This arm carries one sprung drive wheel and its gearbox. Datum: the axle; X toward the pivot, Y up, in mm.

- Axle: two bearings, 42 outside and 12 wide, 11 apart.
- Inner face: 70 mm square gearbox with a 36 mm centring boss, 2.5 high, and M6 threads at ±26, ±26. The same screws hold a 3 mm bearing retainer on the outer face.
- Pivot at (170, −33): 12 mm pin in two bushes, 16 outside, 14 long, with 2 mm flanges, in a fork 43 wide.
- Spring, 28 outside, presses down at X −80, Y −18, round a 10 mm rod through the arm. Stops: 19 mm hexagon at Y −45.5, rubber at −2.6.

The arm swings 3.4 degrees each way. Loads: wheel 360 N up, tyre 216 N fore or aft, gearbox 19 N m, spring up to 180 N. Indoor floor dirt. 200 a year.

Bearing seat, gearbox face and pivot bore must lie true to each other, so the arm is milled from 6061 flat bar. At 200 a year a casting would still need the same machining, and a pattern besides.

The fork sets the thickness: 43 mm less two flanges and 1 mm of play is 38 mm. That is also a 3 mm shoulder plus 35 mm of bearings and gap. The shoulder's 36 mm bore centres the gearbox on the bearings' axis.

A 72 mm block surrounds the seat and takes four 6.6 mm through holes. From it a neck 32 mm deep drops to the pivot eye, with 8 mm of wall round the bushes. The neck's section modulus is 38 x 32²/6 = 6,485 mm³, so 19 N m stresses it to only 3 MPa; the wheel and tyre loads add a few more.

The tail is 12 mm thick between two 29 mm pockets. The upper one locates the spring. A 14 mm hole gives the rod 2 mm all round with the arm level. At 3.4 degrees up the hole's upper edge has moved 1.3 mm toward the pivot, which still leaves 0.7 mm.

The part in build123d (millimetres):

```python
"""Swing arm. The right arm. Its eye lies well below the axle, so that braking hardly jacks the body up."""

from build123d import *

CLEAR = {3: 3.4, 4: 4.5, 5: 5.5, 6: 6.6, 8: 9}  # ISO 273 clearance holes
LEAD_IN = 0.5
WHEEL_D = 150
ARM_T = 38
ARM_BLOCK = 72
ARM_NECK = 32
ARM_R = 12
PIVOT_X = 170
PIVOT_Z = 42
PIVOT_DROP = WHEEL_D / 2 - PIVOT_Z
BUSH_D = 16
WHEEL_BEARING, SHOULDER, SHOULDER_D = (20, 42, 12), 3, 36  # 6004, H7 bore
GEARBOX_SCREWS = [(u, v) for u in (-26, 26) for v in (-26, 26)]
TAIL_X, TAIL_Z, TAIL_HALF, SPRING_X, SPRING_POCKET, ROD_HOLE = -98, 51, 6, -80, (29, 2), 14
TAIL_DROP = WHEEL_D / 2 - TAIL_Z
PLAN = Plane.XY
FRONT = Plane.XZ
CUT = Mode.SUBTRACT


def discs(plane, centres, d):
    with BuildSketch(plane) as sketch:
        with Locations(*centres):
            Circle(d / 2)
    return sketch.sketch


def disc(plane, d):
    return discs(plane, [(0, 0)], d)


def outline(plane, corners):
    """A polygon; a corner (u, v, r) is rounded."""
    with BuildSketch(plane) as sketch:
        Polygon(*[c[:2] for c in corners], align=None)
        for u, v, r in (c for c in corners if len(c) > 2):
            fillet(sketch.vertices().sort_by_distance((u, v, 0))[0], r)
    return sketch.sketch


def half_section(*corners):
    """Corners (diameter, z) of a turned piece."""
    return outline(FRONT, [(d / 2, *rest) for d, *rest in corners])


def arm_outline():
    b, n, top = ARM_BLOCK / 2, ARM_NECK / 2, TAIL_HALF + SPRING_POCKET[1]
    eye, knee, heel = PIVOT_X + n, PIVOT_X - ARM_NECK, SPRING_X + SPRING_POCKET[0] / 2 + 4
    return outline(PLAN, [(TAIL_X, -TAIL_DROP - top, 2), (heel, -TAIL_DROP - top, ARM_R), (-b, -b, ARM_R), (b, -b, ARM_R), (knee, -PIVOT_DROP - n, ARM_R),
                          (eye, -PIVOT_DROP - n, n - 1), (eye, n - PIVOT_DROP, n - 1), (knee, n - PIVOT_DROP, ARM_R), (b, ARM_NECK - b, ARM_R), (b, b, 8),
                          (-b, b, 8), (-b, top - TAIL_DROP, ARM_R), (TAIL_X, top - TAIL_DROP, 2)])


seat, c = WHEEL_BEARING[1], LEAD_IN
with BuildPart() as arm:
    extrude(arm_outline(), ARM_T)
    revolve(half_section((0, 0), (SHOULDER_D + 2 * c, 0), (SHOULDER_D, c), (SHOULDER_D, SHOULDER), (seat, SHOULDER), (seat, ARM_T - c), (seat + 2 * c, ARM_T), (0, ARM_T)), Axis.Z, mode=CUT)
    extrude(discs(PLAN, GEARBOX_SCREWS, CLEAR[6]), ARM_T, mode=CUT)
    extrude(discs(PLAN, [(PIVOT_X, -PIVOT_DROP)], BUSH_D), ARM_T, mode=CUT)
    chamfer([e for e in arm.edges().filter_by(GeomType.CIRCLE) if abs(e.radius - BUSH_D / 2) < 0.01 and abs(e.arc_center.X - PIVOT_X) < 0.01], c)
    for s in (1, -1):
        tail = Plane((SPRING_X, s * TAIL_HALF - TAIL_DROP, ARM_T / 2), z_dir=(0, s, 0))
        extrude(disc(tail, SPRING_POCKET[0]), SPRING_POCKET[1], mode=CUT)
    extrude(disc(tail, ROD_HOLE), -2 * TAIL_HALF, mode=CUT)

result = arm.part
```
